Our robot races with a feeding bottle in place of a right hand. Design what joins the bottle to the forearm; 100 a year, painted.

The forearm is a metal stem that points down. It ends in a flat shoulder, and from there a plain spigot, 5.9 mm thick and 14 mm long, goes on down. An M3 thread crosses the spigot 7 mm below the shoulder, open to the robot's right.

The bottle is an empty plastic one with a thin wall, 41 mm across. Its axis passes a point 37 mm below the shoulder, 2 mm to the left of the stem's axis and 2 mm behind it. From there it points forward and to the left, 51 degrees forward of straight left, with its teat end raised by 12 degrees. It must keep that heading while the arm swings, and come out for washing with a hex key. Rate the joint for 0.5 kg.

Two holds are needed, one on the stem and one on the bottle, at an odd angle to each other. Printed in PA12 they become one piece, and the angle costs nothing.

The bottle lies in a collar 14 mm wide and 2.5 mm thick. A thin bottle dents under a point load, so the collar grips all round: it has a 3 mm slit, and a thread-forming screw through two lugs draws it shut.

On top a cone grows from 11 to 16 mm, with a 6 mm socket for the spigot, which ends about 2 mm above the bottle. A round spigot would let the bottle turn, so an M3 screw goes through the socket's wall into the stem's cross thread.

Held out level, 0.5 kg bends the socket's mouth with 4.9 x 37 = 180 N mm. On a ring of 11 by 6 mm that is 1.5 MPa.

CAD program (FreeCAD, mm):

```python
"""Bottle band. A slit collar that a screw draws round the bottle, with a socket for the right stem's spigot.

The origin lies on the stem's axis, 80 mm above its shoulder; x points to the robot's left, y to its back, z up.
"""

import FreeCAD as App
import Part
from FreeCAD import Vector


def pos(x, y, z):
    """The place at a point, not turned."""
    return App.Placement(Vector(x, y, z), App.Rotation())


X, Y, Z = Vector(1, 0, 0), Vector(0, 1, 0), Vector(0, 0, 1)
RIGHT = Vector(-1, 0, 0)
FLIP = App.Placement(Vector(0, 0, 0), App.Rotation(X, 180))
CLEAR = {1.6: 1.8, 2.5: 2.9, 2.9: 3.4, 3: 3.4}  # ISO 273 medium
SINK = {1.6: 3.5, 2.5: 5.2, 2.9: 6.6, 3: 6.2}  # counterbores
TAPPING = 2.9
TAPPING_L = 13
TAPPING_PILOT = 2.3
TAPPING_GRIP = 2.5
FOREARM = 110
STUD = 6
STUD_L = {"Left": 10, "Right": 14}  # left: threaded, for a rubber ball in place of that hand; right: plain, for this band
STEM_END = {"Left": FOREARM - 12, "Right": FOREARM - 30}
BOTTLE_D = 41
BOTTLE_BASE = -36
BAND_W = 14
BAND_T = 2.5
BOTTLE_AT = App.Placement(Vector(2, 2, -FOREARM - 7), App.Rotation(Z, -51) * App.Rotation(Y, 78))
BAND_SLIT, BAND_LUG, BAND_SPIGOT, BAND_LOCK_GRIP = 3, 8, STUD - 0.1, 2.5
BAND_LOCK = App.Placement(
    Vector(-BAND_SPIGOT / 2, 0, -STEM_END["Right"] - STUD_L["Right"] / 2), App.Rotation(Z, RIGHT)
)  # a cross screw keeps the bottle's heading
BAND_SCREW = BOTTLE_AT * App.Placement(
    Vector(-BOTTLE_D / 2 - BAND_LUG / 2, 9, 4), App.Rotation(X, -90)
)  # behind the stem


def placed(place, shape):
    return shape.transformed(place.toMatrix())


def screw_cutter(d, grip, sink):
    r, head = CLEAR[d] / 2, SINK[d] / 2
    shank = Part.makeCylinder(r, grip, Vector(0, 0, -grip))
    return shank.fuse(Part.makeCylinder(head, sink)) if sink else shank


def screw_holes(places, d, grip, sink=0):
    """Cutters for screws into the tapped holes at places: grip under the head, and a counterbore above it."""
    return [placed(place * pos(0, 0, grip), screw_cutter(d, grip, sink)) for place in places]


def rod(place, d, length):
    """A cylinder along the z axis of place."""
    return placed(place, Part.makeCylinder(d / 2, length))


def block(x0, x1, y0, y1, z0, z1):
    return Part.makeBox(x1 - x0, y1 - y0, z1 - z0, Vector(x0, y0, z0))


def pilot_hole(place, depth=TAPPING_L):
    """Cutter for a tapping screw that goes in against the z of place."""
    return rod(place * FLIP, TAPPING_PILOT, depth)


top = -STEM_END["Right"]
band = Part.makeCone(8, 5.5, 24, Vector(0, 0, top - 24))
band = band.fuse(rod(BOTTLE_AT * pos(0, 0, -BAND_W / 2 + 4), BOTTLE_D + 2 * BAND_T, BAND_W))
lug = block(-BAND_LUG / 2, 1.5 * BAND_LUG, -BAND_LUG / 2, BAND_LUG / 2, -10, BAND_SLIT + TAPPING_GRIP)
band = band.fuse(placed(BAND_SCREW, lug)).removeSplitter()
band = band.cut(rod(BOTTLE_AT * pos(0, 0, BOTTLE_BASE), BOTTLE_D, 80))
band = band.cut(placed(BAND_SCREW, block(-BAND_LUG, 2 * BAND_LUG, -BAND_W, BAND_W, 0, BAND_SLIT)))
for cutter in [pilot_hole(BAND_SCREW, 9), *screw_holes([BAND_SCREW], TAPPING, BAND_SLIT + TAPPING_GRIP)]:
    band = band.cut(cutter)
band = band.cut(rod(pos(0, 0, top) * FLIP, STUD, 20))
band = band.cut(placed(BAND_LOCK * pos(0, 0, BAND_LOCK_GRIP), screw_cutter(3, 15, 3)))

result = band.removeSplitter()
Part.show(result)
```
